A vacuum interrupter needs a metal shield at each end, to keep arc vapour and high field away from the joint between ceramic and end plate. One design must serve both ends.

Measure from the end plate's flat inner face, on which the shield stands:

- The ceramic, 236 mm in bore, begins at 18 mm.
- The rim of a floating centre shield, 220 mm across, is at 139 mm.
- On the plate itself stands a getter ring of 104 mm outside diameter at one end, and a 90 mm bellows at the other.
- The bellows carries a cover 129 mm across, which comes down to 91.5 mm.

The open interrupter must hold a 650 kV impulse; assume that the centre shield sits at half of it. The shield goes through the vacuum brazing furnace with the rest, and then stays sealed in vacuum for life. It bears no load. Quantity: 1,800 a year.

The shield is a shallow cup with a hole in its floor, spun from 1.5 mm sheet. Stainless 304L suits the furnace and the vacuum, and is soft enough to spin and bead in two stages, with an anneal between them.

It is 220 mm across, so it clears the ceramic by 8 mm. Its height of 70 mm covers the ceramic's end, at 18 mm, by 52 mm. That leaves 69 mm to the centre shield's rim, or 325 / 69 = 4.7 kV/mm on average.

A bare sheet edge would raise that field many times over. The rim is therefore rolled into a bead 12 mm thick, and burnished. It curls inward, so the gap to the ceramic stays 8 mm.

The 120 mm hole passes the getter ring with 8 mm to spare all round and the bellows with 15 mm, so one piece fits both ends. The flat floor outside the hole is the brazing face.

CAD program (CadQuery, mm):

```python
"""End shield."""

from math import cos, radians, sin
import cadquery as cq


def polar(radius, angle, about=(0, 0)):
    return about[0] + radius * cos(radians(angle)), about[1] + radius * sin(radians(angle))


SHIELD_R = 110
SHIELD_SKIRT = 70
SHIELD_T = 1.5
SHIELD_BEAD_R = 6
BEAD_TURN = 270
END_SHIELD_BORE_R = 60

bend_r = 2 * SHIELD_T
bend_centre = (SHIELD_R - SHIELD_T - bend_r, SHIELD_T + bend_r)
bead_centre = (SHIELD_R - SHIELD_BEAD_R, SHIELD_SKIRT - SHIELD_BEAD_R)
bead_inner_r = SHIELD_BEAD_R - SHIELD_T

result = (
    cq.Workplane("XZ")
    .moveTo(END_SHIELD_BORE_R, 0)
    .lineTo(bend_centre[0], 0)
    .threePointArc(polar(bend_r + SHIELD_T, -45, bend_centre), (SHIELD_R, bend_centre[1]))
    .lineTo(SHIELD_R, bead_centre[1])
    # The rolled rim curls inward
    .threePointArc(
        polar(SHIELD_BEAD_R, BEAD_TURN / 2, bead_centre),
        polar(SHIELD_BEAD_R, BEAD_TURN, bead_centre),
    )
    .lineTo(*polar(bead_inner_r, BEAD_TURN, bead_centre))
    .threePointArc(
        polar(bead_inner_r, BEAD_TURN / 2, bead_centre),
        polar(bead_inner_r, 0, bead_centre),
    )
    .lineTo(SHIELD_R - SHIELD_T, bend_centre[1])
    .threePointArc(polar(bend_r, -45, bend_centre), (bend_centre[0], SHIELD_T))
    .lineTo(END_SHIELD_BORE_R, SHIELD_T)
    .close()
    .revolve(360, (0, 0, 0), (0, 1, 0))
)
```
